Outer cover of the gearbox at a robot's right shoulder; 600 a year. Heights count outward from the joint face; x is forward, y up, from the output shaft, in mm.

- Housing face: bounded by circles of radius 195 at (0, 0), 130 at (-257, -135) and 112 at (-221, -234). M10 threads: seven at radius 178, every 27° from -60°; eight at (-165, 90), (-235, 29), (-320, -45), (-368, -134), (-346, -210), (-286, -308), (-138, -297), (-20, -222). Dowels 10: (168, -58), (-349, -80). Undrilled pads for jacking screws: (-278, -8), (-79, -260).
- Tapered bearings' outer rings, shimmed here: 95 at (0, 0), height 45 to 68; 62 at (-141, -95), 43 to 68; 42 at (-257, -135), 16 to 31. The gears put up to 26 kN on one ring.
- Wheels inside: 294 at (0, 0), to height 39; 178 at (-257, -135), to 14; a pinion of 62 at (-141, -95), to 41.
- Motor at (-221, -234): flange at height 41, pilot 110, four M10 on 165, the first at 5°. Its pinion is shifted into mesh.
- Oil stands at y = -16.

The cover is a lid, three bearing housings and a motor mount in one, with 26 kN on a single ring. I make it a sand casting in ductile iron with 1.5° of draft. A dome spans the large wheel and carries the central bearing. A boss beside it closes in the second one.

The joint face and the bearing seats are cut from the same side, so the seats stand square to the face. They are 0.02 mm over the rings, which slide in, and 0.5 mm deeper than the rings need, for a picked shim. Behind each seat a relief keeps the inner ring and cage free.

The motor's pilot bore is 110.5 mm: the half millimetre lets the pinion be set into mesh. The flange is 17 mm thick, spot-faced to 15 under the screw heads. Two M10 threads take jacking screws that push the cover off its dowels. A threaded plug hole at y = -16 sets the oil level, and another high on the dome takes a breather.

The part in build123d (millimetres):

```python
"""Right shoulder cover. z counts outward from the robot's middle plane: the joint face, the brief's height 0, lies at z = 205."""

import math
from collections import namedtuple
from functools import cache
from build123d import *

DRAFT = math.tan(math.radians(1.5))
STOCK = 3  # on the machined faces of castings
LEAD_IN, EDGE_BREAK = 0.6, 0.4
MOTOR_SHIFT = 0.5  # play of a motor's pilot, in which its pinion is set into mesh
SHIM = 0.5  # picked to set the preload of a pair of bearings
RELIEF = 2  # free room beside the inner ring and cage of a bearing in a blind seat
PITCH = {3: 0.5, 4: 0.7, 5: 0.8, 6: 1, 8: 1.25, 10: 1.5, 12: 1.75, 16: 2, 20: 2.5}
FINE = 1.5  # pitch of the oil plugs
PLUG = 16  # thread of the oil plugs
CENTRE = [(0, 0)]
Cut = namedtuple("Cut", "kind name way level spots d depth pitch swing broken", defaults=(0, 0, 0, 0, False))
Spur = namedtuple("Spur", "module teeth start end shift pressure", defaults=(0, 20))


def polar(radius, angle, about=(0, 0)):
    return about[0] + radius * math.cos(math.radians(angle)), about[1] + radius * math.sin(math.radians(angle))


def circle_of(count, diameter, first=0, about=(0, 0)):
    return [polar(diameter / 2, first + 360 * k / count, about) for k in range(count)]


def heading(a, b):
    return math.degrees(math.atan2(b[1] - a[1], b[0] - a[0]))


def shifted(spots, by):
    return [(s[0] + by[0], s[1] + by[1], *s[2:]) for s in spots]


def grown(corners, by):
    return [(u, v, r + by) for u, v, r in corners]


def rounded(*points):
    """The corner circles of an anticlockwise polygon of (u, v, radius); a hollow corner gets a negative radius."""
    circles = []
    for a, (u, v, r), b in zip(points[-1:] + points, points, points[1:] + points):
        arrive = heading(a, (u, v))
        turn = (heading((u, v), b) - arrive + 180) % 360 - 180
        r = math.copysign(r, turn)
        circles.append((*polar(r / math.cos(math.radians(turn / 2)), arrive + turn / 2 + 90, (u, v)), r))
    return circles


def sliding_bore(d):
    """A housing in which an outer ring floats or is shimmed: G6."""
    return d + 0.02


def relieved(seat, size):
    """A blind bearing seat, and the relief that leaves a shoulder for the outer ring only."""
    _, bore, outside, _, _ = BEARINGS[size]
    floor = seat.level - seat.depth * (1 if seat.way[0] == "+" else -1)
    return [seat, Cut("plunge" if seat.kind == "deep" else "spot", "relief", seat.way, floor, seat.spots, round(outside - (outside - bore) / 4), RELIEF)]


def swung(spot, angle):
    return (*polar(math.hypot(*spot[:2]), heading((0, 0), spot) + angle), *spot[2:])


def centres(a, b):
    return a.module * (a.teeth + b.teeth) / 2


SPLIT = 205
MOTOR_PAD = 246
OUTPUT_GEAR, SECOND_PINION = Spur(4, 72, 202, 244, -0.3, 25), Spur(4, 13, 200, 246, 0.3, 25)
SECOND_GEAR, FIRST_PINION = Spur(2.5, 81, 177, 199), Spur(2.5, 17, 175, 201)
FIRST_GEAR, MOTOR_PINION = Spur(2, 87, 201, 219), Spur(2, 18, 200 - MOTOR_PAD, 221 - MOTOR_PAD)
OUTPUT_SEATS, SECOND_SEATS, FIRST_SEATS = (140, 273), (150, 273), (158, 236)  # floors of each shaft's two bearing seats
FIRST_ROOF = 221
OUTPUT_ROOF = 248


def train(*headings):
    """Centres of the second shaft, the first shaft and the motor, each at its heading from the one before."""
    spots = [(0, 0)]
    for pair, angle in zip(((OUTPUT_GEAR, SECOND_PINION), (SECOND_GEAR, FIRST_PINION), (FIRST_GEAR, MOTOR_PINION)), headings):
        spots.append(polar(centres(*pair), angle, spots[-1]))
    return spots[1:]


SECOND, FIRST, MOTOR = SHOULDER_TRAIN = train(214, 199, 290)
MOTOR_CLOCK = -40
BEARINGS = {
    "XR210": ("crossed roller slewing", 210, 380, 40, 21300), "32926": ("tapered roller", 130, 180, 32, 2400),
    "32012": ("tapered roller", 60, 95, 23, 600), "33206": ("tapered roller", 30, 62, 25, 350),
    "32004": ("tapered roller", 20, 42, 15, 100),
    "61926": ("sealed C3 deep groove ball", 130, 180, 24, 1600), "22207": ("sealed spherical roller", 35, 72, 28, 520),
    "32009": ("tapered roller", 45, 75, 20, 340), "32920": ("tapered roller", 100, 140, 25, 1150),
    "NJ203": ("cylindrical roller", 17, 40, 12, 70), "6006": ("sealed deep groove ball", 30, 55, 13, 120),
    "6002": ("sealed deep groove ball", 15, 32, 9, 30), "32005": ("tapered roller", 25, 47, 15, 110),
    "71815": ("angular contact ball", 75, 95, 10, 150), "NA4909": ("C3 needle roller", 45, 68, 22, 270),
    "RB5013": ("crossed roller", 50, 80, 13, 270)}
Servo = namedtuple("Servo", "square corners pilot circle screw length rotor shaft stack brake o_ring cord")
MAIN_SERVO = Servo(150, 176, 110, 165, 10, 156, 96, 28, 100, 116, 120, 3)
CHEEK_OUTLINE = [(0, 0, 195), (*FIRST, 130), (*MOTOR, 112)]
COVER_SPOTS = [polar(178, -60 + 27 * k) for k in range(7)] + [(-165, 90), (-235, 29), (-320, -45), (-368, -134), (-346, -210), (-286, -308), (-138, -297), (-20, -222)]
COVER_DOWELS = [polar(178, -19), (-349, -80)]
JACKING_SPOTS = [(-278, -8), (-79, -260)]  # two screws push the cover off its dowels
COVER_FLANGE, COVER_CROWN = 222, 286
DOME = [(191, 216), (160, 257), (97, 281)]  # three points of its arc
CAP_RADIUS = 93
FILLER, SIGHT_PAD, DRAIN = (-52, 122), [(-82, 151, 13), (-112, 129, 13)], (141, -66)
BEARING_BOSS = shifted([swung(corner, 140) for corner in rounded((-48, -45, 22), (56, -50, 22), (56, 50, 22), (-48, 45, 22))], SECOND)  # wide enough to wall in the second shaft's bearing
MOTOR_PAD_OUTLINE = rounded(*[(*polar(109, MOTOR_CLOCK + 45 + 90 * k, MOTOR), 26) for k in range(4)])
COVER_HOLES = Cut("drill", "cover screws", "+Z", COVER_FLANGE - 2, COVER_SPOTS, 11, 15.5)
COVER_CUTS = [
    Cut("face", "joint face", "-Z", SPLIT, grown(CHEEK_OUTLINE, 5), broken=True),
    *relieved(Cut("seat", "output bearing", "-Z", OUTPUT_ROOF, CENTRE, sliding_bore(95), OUTPUT_SEATS[1] + SHIM - OUTPUT_ROOF), "32012"),
    *relieved(Cut("seat", "second shaft bearing", "-Z", 249, [SECOND], sliding_bore(62), SECOND_SEATS[1] + SHIM - 249), "33206"),
    *relieved(Cut("seat", "first shaft bearing", "-Z", FIRST_ROOF, [FIRST], sliding_bore(42), FIRST_SEATS[1] + SHIM - FIRST_ROOF), "32004"),
    Cut("ream", "dowels", "-Z", SPLIT, COVER_DOWELS, 10, 10),
    Cut("face", "motor pad", "+Z", MOTOR_PAD, MOTOR_PAD_OUTLINE),
    Cut("seat", "motor pilot", "+Z", MOTOR_PAD, [MOTOR], MAIN_SERVO.pilot + MOTOR_SHIFT, 26),
    Cut("tap", "motor screws", "+Z", MOTOR_PAD, circle_of(4, MAIN_SERVO.circle, MOTOR_CLOCK + 45, MOTOR), 10, 18),
    Cut("spot", "screw heads", "+Z", COVER_FLANGE, COVER_SPOTS, 19, 2), COVER_HOLES,
    Cut("tap", "jacking screws", "+Z", COVER_FLANGE, JACKING_SPOTS, 10, 20, broken=True),
    Cut("tap", "hoisting threads", "+Z", DOME[2][1] - 0.5, circle_of(3, 206, 44), 6, 14, broken=True),
    Cut("spot", "oil filler", "+Z", 283, [FILLER], 28, 3, broken=True),
    Cut("tap", "oil filler", "+Z", 280, [FILLER], PLUG, 30, FINE)]
OIL_LEVEL = Cut("tap", "oil level", "+Z", 268, [(120, -16)], PLUG, 23, FINE)
OIL_LEVEL_CUTS = [Cut("spot", "oil level", "+Z", DOME[2][1], OIL_LEVEL.spots, 28, DOME[2][1] - OIL_LEVEL.level), OIL_LEVEL]
WAYS = {sign + name: axis.direction * (1 if sign == "+" else -1) for sign in "+-" for name, axis in zip("XYZ", (Axis.X, Axis.Y, Axis.Z))}


def plane(axis, level):
    """The sketch plane across an axis: its u and v are the other two coordinates, in order."""
    return {"X": Plane.YZ.offset(level), "Y": Plane.XZ.offset(-level), "Z": Plane.XY.offset(level)}[axis]


def mouths(cut):
    """A place at the mouth of each of a feature's holes, with z pointing out."""
    return [Rot(0, -cut.swing, 0) * Plane(plane(cut.way[1], cut.level).from_local_coords(spot[:2]), z_dir=WAYS[cut.way]).location for spot in cut.spots]


def outline(corners):
    """The face inside a belt drawn anticlockwise round circles (u, v, radius)."""
    if len(corners) == 1:
        return Face(Wire.make_circle(corners[0][2], Plane((*corners[0][:2], 0))))
    pairs = list(zip(corners, corners[1:] + corners))
    normals = [heading(a, b) - math.degrees(math.acos((a[2] - b[2]) / math.dist(a[:2], b[:2]))) for a, b in pairs]
    edges = []
    for (a, b), before, after in zip(pairs, normals[-1:] + normals, normals):
        turn = (after - before) % 360 - 360 * (a[2] < 0)
        edges.append(Edge.make_three_point_arc(*(polar(a[2], before + turn * k / 2, a) for k in range(3))))
        edges.append(Edge.make_line(polar(a[2], after, a), polar(b[2], after, b)))
    return Face(Wire(edges))


def prism(corners, axis, start, end):
    return Solid.extrude(plane(axis, start) * outline(corners), WAYS["+" + axis] * (end - start))


def drafted(corners, axis, start, end, edge=0, other=None, slope=DRAFT):
    """A body that narrows from its outline at `start` to `end`, and to `other` on the far side, with rounded edges there."""
    levels = [level for level in (other, start, end) if level is not None]
    body = Solid.make_loft([(plane(axis, level) * outline(grown(corners, -slope * abs(level - start)))).outer_wire() for level in levels], ruled=True)
    return body.fillet(edge, rims(body, axis, other, end)) if edge else body


def rims(body, axis, *levels):
    way = WAYS["+" + axis]
    return [e for e in body.edges() for level in levels if level is not None and all(abs((e @ t).dot(way) - level) < 1e-4 for t in (0, 0.4))]


def boss(spot, radius, axis, start, end, edge=0):
    return drafted([(*spot, radius)], axis, start, end, edge)


def pilot_hole(cut):
    """Diameter and depth of the drilled hole under a thread or a reamed hole."""
    pitch = cut.pitch or PITCH.get(cut.d)
    return (round(cut.d - pitch, 1), cut.depth + 2.5 * pitch) if cut.kind == "tap" else (cut.d - 0.15 - 0.1 * (cut.d > 13), cut.depth + 0.6) if cut.kind == "ream" else (cut.d, cut.depth)


def machine(*cuts):
    """Takes faces, seats and holes off the piece in hand."""
    tools = []
    for cut in cuts:
        r, deep = cut.d / 2, -cut.depth
        if cut.kind == "face":
            tools.append(prism(cut.spots, cut.way[1], cut.level, cut.level + (cut.depth or 2 * STOCK) * (1 if cut.way[0] == "+" else -1)))
            continue
        if cut.kind == "rim":
            points = [(r - 2 * LEAD_IN, LEAD_IN), (r, -LEAD_IN), (r, deep), (r + 40, deep), (r + 40, LEAD_IN)]
        elif cut.kind == "seat":
            points = [(0, 0.5), (r + LEAD_IN, 0.5), (r + LEAD_IN, 0), (r, -LEAD_IN), (r, deep), (0, deep)]
        elif cut.kind in ("tap", "ream"):
            core, depth = pilot_hole(cut)
            points = [(0, 0.5), (r, 0.5), *([(r, deep), (core / 2, deep)] if cut.kind == "tap" else [(r, -depth)]), (core / 2, -depth), (0, -depth - (0.3 if core > 20 else 0.18) * core)]
        else:
            points = [(0, 0.5), (r, 0.5), (r, deep), (0, deep)]
        if cut.broken:
            points[1:2] = [(r + LEAD_IN + 0.5, 0.5), (r, -LEAD_IN)]
        tool = Solid.revolve(Face(Wire.make_polygon([(0.6 * u, 0.8 * u, z) for u, z in points])), 360, Axis.Z)
        tools += [tool.moved(place) for place in mouths(cut)]
    add(tools, clean=False, mode=Mode.SUBTRACT)


def break_edges(builder, cuts):
    """Chamfers the outer edges of the milled faces that a hand meets."""
    for cut in cuts:
        if cut.kind == "face" and cut.broken:
            level = plane(cut.way[1], cut.level)
            faces = [face for face in builder.faces().filter_by(level) if abs(level.to_local_coords(face.center()).Z) < 1e-4]
            chamfer([edge for face in faces for edge in face.outer_wire().edges()], EDGE_BREAK)


def lid_rooms(spots, lift=0):
    """The room over the gear train."""
    second, first, motor = spots
    start = lift + SPLIT - STOCK - 1
    return [boss((0, 0), 153, "Z", start, lift + OUTPUT_ROOF, 3), boss(second, 37, "Z", start, lift + 249, 3), boss(second, 28, "Z", start, lift + SECOND_SEATS[1] - STOCK, 3),
            drafted([(*first, 95), (*motor, 60)], "Z", start, lift + FIRST_ROOF, 2), boss(motor, 52, "Z", start, lift + MOTOR_PAD + 10)]


@cache
def cover_casting():
    under = SPLIT - STOCK
    with BuildPart() as cover:
        add(drafted(CHEEK_OUTLINE, "Z", under, COVER_FLANGE, 3))
        with BuildSketch(Plane.XZ):
            with BuildLine():
                ThreePointArc(*DOME)
                Polyline(DOME[2], (CAP_RADIUS + 1, DOME[2][1]), (CAP_RADIUS - 2, COVER_CROWN), (0, COVER_CROWN), (0, DOME[0][1]), DOME[0])
            make_face()
        revolve(axis=Axis.Z)
        add(drafted([(-30, -10, 140), (*FIRST, 125), (*MOTOR, 107)], "Z", COVER_FLANGE - 4, MOTOR_PAD + STOCK, 9))
        for spot in COVER_SPOTS + JACKING_SPOTS:
            outward = heading(min(CHEEK_OUTLINE, key=lambda corner: math.dist(corner[:2], spot) - corner[2]), spot)
            add(drafted([(*spot, 13), (*polar(25, outward, spot), 20)], "Z", 262, COVER_FLANGE), mode=Mode.SUBTRACT)
        add(drafted(BEARING_BOSS, "Z", COVER_FLANGE, COVER_CROWN - 2, 5))
        add([boss(FILLER, 21, "Z", 250, 283, 3), drafted(SIGHT_PAD, "Z", COVER_FLANGE - 2, 258, 4), boss(DRAIN, 20, "Z", 230, 268, 4)])
        add([*lid_rooms(SHOULDER_TRAIN), boss((0, 0), 44, "Z", 240, OUTPUT_SEATS[1] - STOCK, 3)], mode=Mode.SUBTRACT)
        add(drafted(grown(MOTOR_PAD_OUTLINE, 3), "Z", COVER_CROWN + 5, MOTOR_PAD + STOCK), mode=Mode.SUBTRACT)
    return cover.part


@cache
def machined_cover():
    with BuildPart() as cover:
        add(cover_casting())
        machine(*COVER_CUTS)
        break_edges(cover, COVER_CUTS)
    return cover.part


with BuildPart() as cover:
    add(machined_cover())
    machine(*OIL_LEVEL_CUTS)

result = cover.part
```
